The tilting wrist of a welding robot sits in a fork, and each cheek of the fork needs a lid: 300 a year for 150 robots.

Datum: the tilt axis and the cheek's outer face. The cheek is 100 high, rounded at 50 radius about the axis, and square at 151 behind it. M3 threads are at 23 and 146 behind the axis, 46 above and below its centre line. Under one lid runs a toothed belt between a pulley on the axis, about 30 across with its belt, and one 109.5 behind, 26 across. Both stand 8.75 proud of the face. Under the other, two leads of 6.5 and 5 mm lie in a loose turn.

The lids sit close to the arc, and they get bumped against clamps and workpieces. Keep them slim, because the wrist has to reach into corners.

Cheek and screw pattern are symmetrical about the centre line, so one shape fits both sides and there is one part to stock.

It is milled from 6061 plate. A thin pressed lid would be cheaper in thousands, but at 300 a year it doesn't earn its tool, and a dent would reach the pulley. The room inside is 9.5 deep, just 0.75 more than the pulleys need. The roof is 2.5 thick and the side walls 3.5, to keep that gap after a knock. Overall height is 12.

A flange 3 thick follows the cheek's outline, 201 × 100. The raised part is 85 high, which leaves a 7.5 mm ledge for the four M3 button heads, outside the belt room. The upper edge is rounded at 3, so it slides off a clamp and does not catch on it. The inside corners, at 6.5, suit an ordinary end mill.

The model, in CadQuery:

```python
"""Wrist cover. y = 0 lies on the fork's cheek, and the cover rises toward -y. The tilt axis, J5, runs along y at x = 535, z = 0."""

import cadquery as cq


def grid(firsts, seconds):
    return [(p, q) for p in firsts for q in seconds]


FOREARM_LENGTH = 535  # x of the tilt axis
CLEAR = {3: 3.4}
TUBE_END = 384
FORK_R = 50
COVER_R, COVER_FLANGE, COVER_HIGH, COVER_WALL = 42.5, 3, 12, 2.5
COVER_SPOTS = grid([389, 512], [-46, 46])


def racetrack(back, r, high, corner):
    """From a square back to a round end about J5."""
    return (
        cq.Workplane("XZ")
        .moveTo(back, -r)
        .lineTo(FOREARM_LENGTH, -r)
        .threePointArc((FOREARM_LENGTH + r, 0), (FOREARM_LENGTH, r))
        .lineTo(back, r)
        .close()
        .extrude(high)
        .edges("|Y")
        .edges("<X")
        .fillet(corner)
    )


COVER_ROUND = 3

cover = racetrack(TUBE_END, COVER_R, COVER_HIGH, 4).faces("<Y").edges().fillet(COVER_ROUND)
cover = cover.union(racetrack(TUBE_END, FORK_R, COVER_FLANGE, 2))
cover = cover.cut(racetrack(TUBE_END + COVER_WALL + 1, COVER_R - COVER_WALL - 1, COVER_HIGH - COVER_WALL, 6.5))
cover = cover.cut(cq.Workplane("XZ").pushPoints(COVER_SPOTS).circle(CLEAR[3] / 2).extrude(COVER_FLANGE))

result = cover
```
